A hand-steered machine needs 240 of these a year: two flank each steering arm and carry the tiller post behind the arm's tube. Measure from the kingpin's axis and down from the tube's top. The tube is 60 wide and 50 mm high, from 54 mm ahead to 234 behind. The post is 60 mm wide, leans back 8° and hangs on an M10 bolt 254 behind and 23 down; its foot, 55 mm below the bolt, bears on a 4 mm end plate between the flanks, 42 to 105 down, whose rear face is 261 behind at its lower edge. A set screw on the kingpin's axis, 25 down, must stay reachable. A cover below rises from 139 down at 243 behind to 75 down at 54 ahead. Hands push with up to 400 N, 355 mm above the bolt.

A push of 400 N at 355 mm is 142 N m. Over the 55 mm from bolt to foot it makes 2.6 kN on the end plate and about 3.0 kN on the bolt, or 1.5 kN per flank. In 4 mm S235 that is 1,500 / (10 × 4) = 38 MPa under the bolt.

The plate is laser-cut flat, and the same piece serves both sides. It is 103 mm deep at the rear, where it must hold the end plate, and 48 mm at the front, where it only follows the tube. The sloping lower edge keeps clear of the cover. The rear edge leans 8° with the post. Its top stops 3 mm below the tube's, which leaves a ledge for the weld. A 10.5 mm hole takes the bolt, and an 8 mm hole lets the set screw and its key through.

The flanks are welded on 61 mm apart, shimmed about 0.5 mm off the tube on each side. Flat against the tube they would stand 60 apart, and the post is 60 wide, so paint alone, some 0.3 mm over the four faces, would jam it. At 61 the painted post has about 0.7 mm of play to go in, and the bolt then draws the flanks onto it. The end plate's designer is asked to widen that plate from 60 to 61 mm to match. This plate's outline is the same at either spacing.

The part in build123d (millimetres):

```python
"""Arm side plate. y runs forward from the kingpin's axis and z up from the floor; the tube's top is at z = 819."""

import functools
import math
from build123d import *

KEY_Z = 794
ARM_T = 4
ARM_TOP = 819
ARM_FRONT = 54
ARM_HEM = (713, 768)
POST = (60, 30, 3)
POST_LEAN = 8
POST_BOLT = (-254, 800)
POST_PLAY = 0.3  # to the arm's end plate, which leans with it
piece = functools.cache


def contour(corners):
    """A closed wire through corners (u, v) or (u, v, radius)."""
    spots, edges, ends = [Vector(c[0], c[1]) for c in corners], [], []
    for k, corner in enumerate(corners):
        here = spots[k]
        back, on = (spots[k - 1] - here).normalized(), (spots[(k + 1) % len(spots)] - here).normalized()
        radius, half = corner[2] if len(corner) > 2 else 0, math.radians(back.get_angle(on)) / 2
        run = radius / math.tan(half)
        ends.append((here + back * run, here + (back + on).normalized() * (radius / math.sin(half) - radius) if radius else None, here + on * run))
    for (start, middle, end), (following, _, _) in zip(ends, ends[1:] + ends[:1]):
        if middle is not None:
            edges.append(Edge.make_three_point_arc(start, middle, end))
        if (following - end).length > 1e-6:
            edges.append(Edge.make_line(end, following))
    return Wire(edges)


def circle(d, u=0, v=0):
    return Wire.make_circle(d / 2, Plane((u, v, 0)))


def sketch(plane, outline, holes=()):
    """A face on a plane. The outline is a diameter or a list of corners; a hole is (d, u, v) or a list of corners."""
    outer = contour(outline) if isinstance(outline, list) else circle(outline)
    inner = [contour(h) if isinstance(h, list) else circle(*h) for h in holes]
    face = Face(outer, inner)
    return plane * (face if face.normal_at().Z > 0 else -face)


def plate(outline, thickness, holes=(), plane=Plane.YZ, mode=Mode.ADD):
    """A flat plate on the part being built, half of it to each side of its plane."""
    extrude(sketch(plane.offset(-thickness / 2), outline, holes), amount=thickness, mode=mode)


def arm_rear(z):
    """The y of the steering arm's rear face, which leans with the post."""
    lean = math.radians(POST_LEAN)
    return POST_BOLT[0] - (POST[1] / 2 + POST_PLAY + ARM_T) / math.cos(lean) - (z - POST_BOLT[1]) * math.tan(lean)


@piece
def make_arm_side_plate():
    top = ARM_TOP - 3
    with BuildPart() as flank:
        plate([(arm_rear(ARM_HEM[0]), ARM_HEM[0]), (ARM_FRONT, ARM_HEM[1]), (ARM_FRONT, top), (arm_rear(top), top, 6)], ARM_T, [(10.5, POST_BOLT[0], POST_BOLT[1] - 4), (8, 0, KEY_Z)])
    return flank.part


result = make_arm_side_plate()
```
